The bridge of a wet stone saw is a 300 x 300 x 12 mm hollow beam with outer corners of 24 mm radius. Its ends are sawn leaning by 20 degrees, so each end face is 300 wide and about 319 along the slope. We need a closure for these ends against splashing water and slurry.

One end also carries an arm for a drag chain: a 100 x 50 mm tube, 100 wide and 50 high, welded to the middle of the closure. Chain and cables load it with about 200 N, 360 mm out. The same closure should serve both ends. It must not stand out beyond the beam's sides, and there has to be room for a continuous weld round it. 240 a year.

A flat plate does this, laser-cut from S235 like the beam, so that it welds without trouble. It is 292 x 310 mm. On the sloping end face this leaves a ledge of 4 mm at the sides and nearly 5 mm at top and bottom, on which a fillet weld can run all round without standing out. The 20 mm corner radius follows the beam's own corner inside that ledge.

The chain arm sets the thickness. Its moment is 200 N x 0.36 m = 72 N·m. If the arm's upper and lower weld lines, each 100 mm long, pass half of it into the plate, 6 mm sees 36,000 / (100 x 6² / 6) = 60 MPa. At 3 mm it would be 240 MPa, about the yield point.

There are no holes, so both ends take the same part.

The part in CadQuery (millimetres):

```python
"""Bridge cap."""

import math
import cadquery as cq

CAP_T = 6
BEAM = (300, 300, 12)
BEAM_BEVEL = 20
BEAM_R = BEAM[0] / 2

result = (
    cq.Workplane("XY")
    .rect(2 * (BEAM_R - 4), 2 * (round(BEAM_R / math.cos(math.radians(BEAM_BEVEL))) - 5))
    .extrude(CAP_T)
    .edges("|Z")
    .fillet(20)
)
```
